The dust bin of a robot vacuum lifts out of a well in the robot's deck, and this lid closes it. The datum is the middle of the bin's mouth, at the top of its sealing bead.

The bin's outer walls are about 151 mm apart in x and 96 mm in y. The well round it measures 156 x 100.5 mm, and its deck is at z 3.9, which the lid may not pass. A foam gasket, 2 mm thick, lies between bead and lid; squeezed to 1.4 mm it pushes up with 30 N. The bin's front and rear walls each have two ledges, at x ±48, 12 mm wide, standing out 0.8 mm, with undersides at z −6.6. Owners lift the full bin by this lid, and open it over a waste bin without tools. Make 30,000 a year.

The lid has to seal under 30 N, open by hand, and never let go while it is used as a handle.

It is one clear ABS moulding, so the dust shows. The plate is 2.5 mm thick, 151.6 x 96.1 mm, with its top level with the deck. Four catches, 14 mm wide, reach down and hook under the bin's ledges, each holding 7.5 N. To snap on, a catch bends out by 0.65 mm over about 8 mm of length, a strain near 1.7 %, fit for occasional opening.

In the well, only about 0.25 mm remains outside each catch, so it cannot open there. After 13 mm of lift the catches are out of the well, and the hooks must hold by themselves. A full bin of about 0.3 kg brings the load on each to 8.2 N. This pulls about 1.1 mm inside the catch's middle, which tends to open it with 9 N mm. The hooks' tops are flat, and friction on them, at a coefficient of 0.2 and 8 mm below the plate, resists with 13 N mm. So the bin can be lifted and carried by its lid.

Two finger wells, nearly 10 mm deep, leave a bar 7.4 mm wide at its top to grip, so nothing stands above the deck. A tab at each end locates the lid lengthwise. Windows above the hooks let the mould form them without slides.

The model, in CadQuery:

```python
"""Bin lid. Its gasket takes 30 N in all, a quarter at each catch.

The origin is the robot's centre, on the floor; the middle of the bin's mouth, at the top of its bead, is at (0, -33.25, 70.6).
"""

import cadquery as cq

DRAFT = 0.75
DECK_Z = 74.5
WELL = (-78, 78, -83.5, 17)
WELL_R = 5.5
BIN_GAP = 2.2
BIN_LID_T = 2.5
BIN_TOP = DECK_Z - BIN_LID_T
CATCH_X, CATCH_W, CATCH_Z = 48, 14, BIN_TOP - 8


def at_catches(section, width):
    """A section (outward from the bin's wall, z), twice on the rear and twice on the front wall."""
    walls = ((-1, WELL[2] + BIN_GAP), (1, WELL[3] - BIN_GAP))
    solids = cq.Workplane("XY")
    for way, y in walls:
        points = [(y + way * u, z) for u, z in section]
        for x in (CATCH_X, -CATCH_X):
            solids = solids.union(cq.Workplane("YZ", origin=(x, 0, 0)).polyline(points).close().extrude(width / 2, both=True))
    return solids


def lid_windows():
    """The mould reaches the catches' barbs through these."""
    return at_catches([(-0.7, DECK_Z + 1), (0.9, DECK_Z + 1), (0.8, CATCH_Z - 0.1), (-0.45, CATCH_Z - 0.1)], CATCH_W + 0.4)


def finger_well(y, z0, z1, r, grow=0):
    """A rounded block from z0 down to z1; it narrows by 3 degrees on its way."""
    sketch = cq.Sketch().rect(40 + 2 * grow, 18 + 2 * grow).vertices().fillet(r)
    return cq.Workplane("XY", origin=(0, y, z0)).placeSketch(sketch).extrude(z1 - z0, taper=3)


end = WELL[1] - BIN_GAP
lid = (
    cq.Workplane("XY", origin=((WELL[0] + WELL[1]) / 2, (WELL[2] + WELL[3]) / 2, BIN_TOP))
    .box(WELL[1] - WELL[0] - 2 * BIN_GAP, WELL[3] - WELL[2] - 2 * BIN_GAP, BIN_LID_T, centered=(True, True, False))
    .edges("|Z")
    .fillet(WELL_R - BIN_GAP)
)

tab = (
    cq.Workplane("XZ")
    .polyline([(end - 1, DECK_Z), (end + 1.6, DECK_Z), (end + 1.5, BIN_TOP - 6), (end + 0.7, BIN_TOP - 6), (end + 0.1, BIN_TOP - 4), (end + 0.05, BIN_TOP), (end - 1, BIN_TOP)])
    .close()
    .extrude(20, both=True)
    .intersect(cq.Workplane("XY", origin=(0, 0, DECK_Z)).rect(180, 16).extrude(60 - DECK_Z, taper=DRAFT))
)
lid = lid.union(tab).union(tab.mirror("YZ"))  # locate it lengthwise

# four catches; in the well they can't open, and out of it their flat hooks hold the bin
lid = lid.union(at_catches([(-1, BIN_TOP), (1.95, BIN_TOP), (1.95, DECK_Z), (-1, DECK_Z)], CATCH_W + 6))
lid = lid.union(at_catches([(0.8, BIN_TOP), (1.95, BIN_TOP), (1.75, CATCH_Z - 2.6), (0.95, CATCH_Z - 2.6), (0.05, CATCH_Z - 0.6), (0.05, CATCH_Z - 0.1), (0.8, CATCH_Z - 0.1)], CATCH_W))
lid = lid.cut(lid_windows())

for y in (-46, -24):  # finger wells, with a grip between them
    lid = lid.union(finger_well(y, BIN_TOP, BIN_TOP - 9, 7))
    lid = lid.cut(finger_well(y, DECK_Z, BIN_TOP - 7.3, 5.3, -1.7))

result = lid
```
